A satellite's 1575 MHz navigation antenna has four helical wires, 1.5 mm thick, around a central support that also feeds them in two opposed halves. From the top of its foot plate, the wires meet the support at 71 mm, at 45°, 135°, 225° and 315°, and return to it at 20 mm (45° and 225°) and 24 mm (135° and 315°), all to be soldered. A 3.6 mm coax rises inside to 71 mm, with a 4.4 mm collar in the lowest 6 mm; an insulating cap with a 4.92 mm plug, 2 mm long, closes the top at 75 mm; and below, the support passes 8.4 mm holes through 26 mm of foot, panel and frame to an M8 nut 6.8 mm high, one piece a year.

The coax is unbalanced and the wires need two opposite halves, so the support doubles as the balun. A 1.5 mm slot splits its upper end over 48 mm, about a quarter of the 190 mm wavelength. It ends just under 27 mm, above the wires' lower holes, so their feet stand in solid metal. Two wires meet each half at the top, and the cap's plug keeps the halves apart.

The coax's shield and the support's bore form a second line, which also needs its short in the right place. The collar soldered into the stem is not enough: from its top to the wires is 99 mm, about half a wavelength, which would repeat that short across the feed. So the bore has a neck of 3.7 mm between 17 and 23 mm, and the shield is soldered to it there: 48 mm below the wires, a quarter wavelength, the short doesn't load them. The wires' holes at 20 mm run on into the neck, and the solder is fed through them before the wires go in.

Free-cutting brass turns cleanly and takes solder, which aluminium does not do readily. The mast is 9 mm outside and, above the neck, 5 mm inside, leaving at least 2 mm of wall for the wires to sit in. A 15 mm sleeve at its base is the shoulder that the nut pulls against the foot.

The M8 stem is 34 mm long: 26 mm of grip, the nut, and 1.2 mm over. Its bore is 4.5 mm, which centres the coax's collar and leaves metal under the thread.

CAD program (FreeCAD, mm):

```python
"""GPS antenna post."""

import math

import FreeCAD as App
import Part
from FreeCAD import Vector

GPS = {"twist": 180, "long": (17.5, 51), "short": (15.5, 47), "slot": 47.5}  # 1575 MHz, arms of half a wave
SLEEVE_D, SLEEVE_H, MAST_D, MAST_H, MAST_BORE = 15, 13, 9, 75, 5
MAST_SLOT_W = 1.5
STEM_D = 8
STEM_L = 34
STEM_BORE = 4.5
STEM_BORE_L = 53
NECK_BORE, NECK_TOP = 3.7, 23  # the coax's shield is soldered in here, a quarter wave below the arms' upper ends
ARM_D = 1.5
ARM_TOP = 71
LONG_ARMS, SHORT_ARMS = (45, 225), (135, 315)  # where they meet the feed; this order about the slot beams outward, whatever the twist


def polar(r, angle):
    return r * math.cos(math.radians(angle)), r * math.sin(math.radians(angle))


def drill_point(d):
    return d / 2 / math.tan(math.radians(59))


MAST_STEP = STEM_BORE_L - STEM_L
ANTENNA_POST = [(STEM_BORE / 2, -STEM_L), (STEM_D / 2 - 0.8, -STEM_L), (STEM_D / 2, -STEM_L + 0.8), (STEM_D / 2, 0),
                (SLEEVE_D / 2, 0), (SLEEVE_D / 2, SLEEVE_H - 1), (SLEEVE_D / 2 - 1, SLEEVE_H), (MAST_D / 2, SLEEVE_H),
                (MAST_D / 2, MAST_H), (MAST_BORE / 2, MAST_H), (MAST_BORE / 2, NECK_TOP), (NECK_BORE / 2, NECK_TOP - drill_point(MAST_BORE - NECK_BORE)),
                (NECK_BORE / 2, MAST_STEP - 2), (STEM_BORE / 2, MAST_STEP - 2 - drill_point(STEM_BORE - NECK_BORE))]


def arm_roots(band, angles):
    """Where the arms that meet the feed at these angles leave the post below."""
    return [(a + band["twist"]) % 360 for a in angles]


def arm_holes(band):
    """All are deep enough to open into the neck, where the lowest two let in the shield's solder."""
    ends = [(ARM_TOP, LONG_ARMS + SHORT_ARMS),
            (ARM_TOP - band["long"][1], arm_roots(band, LONG_ARMS)),
            (ARM_TOP - band["short"][1], arm_roots(band, SHORT_ARMS))]
    depth = (MAST_D - NECK_BORE) / 2 + 0.5
    return [Part.makeCylinder((ARM_D + 0.05) / 2, depth + 1, Vector(*polar(MAST_D / 2 + 1, a), z), Vector(*polar(-1, a), 0))
            for z, angles in ends for a in angles]


band = GPS

points = [Vector(r, 0, z) for r, z in ANTENNA_POST]
half = Part.Face(Part.makePolygon(points + points[:1]))
post = half.revolve(Vector(0, 0, 0), Vector(0, 0, 1), 360)

# the balun's slot parts the post's upper end; the insulating cap holds the halves apart
w = MAST_SLOT_W / 2
slot_end = MAST_H - band["slot"]
left, right = Vector(-w, -MAST_D, slot_end), Vector(w, -MAST_D, slot_end)
top_left, top_right = Vector(-w, -MAST_D, MAST_H + 1), Vector(w, -MAST_D, MAST_H + 1)
outline = Part.Wire([
    Part.Arc(left, Vector(0, -MAST_D, slot_end - w), right).toShape(),
    Part.LineSegment(right, top_right).toShape(),
    Part.LineSegment(top_right, top_left).toShape(),
    Part.LineSegment(top_left, left).toShape(),
])
slot = Part.Face(outline).extrude(Vector(0, 2 * MAST_D, 0))
post = post.cut(slot)

for hole in arm_holes(band):
    post = post.cut(hole)

result = post.removeSplitter()
Part.show(result)
```
